Eighty times a year we need the seal under a service hatch on the electronics housing of a drain robot, which works under water and is tested at 0.3 bar of vacuum. The opening is 38 x 93 mm with 5.5 mm corners, and the hatch is a 2 mm aluminium sheet, 52 x 107 mm, on a milled face; measured from the middle of the opening, its M2.5 screws stand at X ±22.5 with Y 0, ±25 and ±50, and at X 0 with Y ±50. Mechanics open it in the field to reach the plugs.

The hatch is thin and would bow between its screws over a soft, thick seal. The screws are only 25 mm apart along the sides and the housing's face is milled, so 0.5 mm nitrile sheet is enough. It is drawn to 0.4 mm, a squeeze of a fifth.

The gasket is a frame with the hatch's outline and the opening's inner edge, 7 mm wide all round. The screw line runs down its middle.

The twelve holes are 2.6 mm, barely over the screws. So 2.2 mm of rubber remain on both sides of each hole, and the screws hold the limp frame in place while the hatch is put on.

It is cut by laser from sheet, which needs no tool and gives the mechanics cheap spares.

The part in CadQuery (millimetres):

```python
"""Hatch gasket. The middle of the opening lies at X 0, Y -219.5."""

import cadquery as cq

GASKET_T = 0.5
HATCH = (19, -266, -173)
HATCH_RIM = 7
HATCH_SCREWS = [(s * 22.5, y) for s in (-1, 1) for y in (-269.5, -244.5, -219.5, -194.5, -169.5)] + [(0, -269.5), (0, -169.5)]


def hatch_plate(more):
    return (
        cq.Workplane("XY", origin=(0, (HATCH[1] + HATCH[2]) / 2, 0))
        .rect(2 * (HATCH[0] + more), HATCH[2] - HATCH[1] + 2 * more)
        .extrude(GASKET_T)
        .edges("|Z")
        .fillet(3 if more else 5.5)
    )


gasket = (
    hatch_plate(HATCH_RIM)
    .cut(hatch_plate(0))
    .faces(">Z")
    .workplane(origin=(0, 0, GASKET_T))
    .pushPoints(HATCH_SCREWS)
    .hole(2.6)
)

result = gasket
```
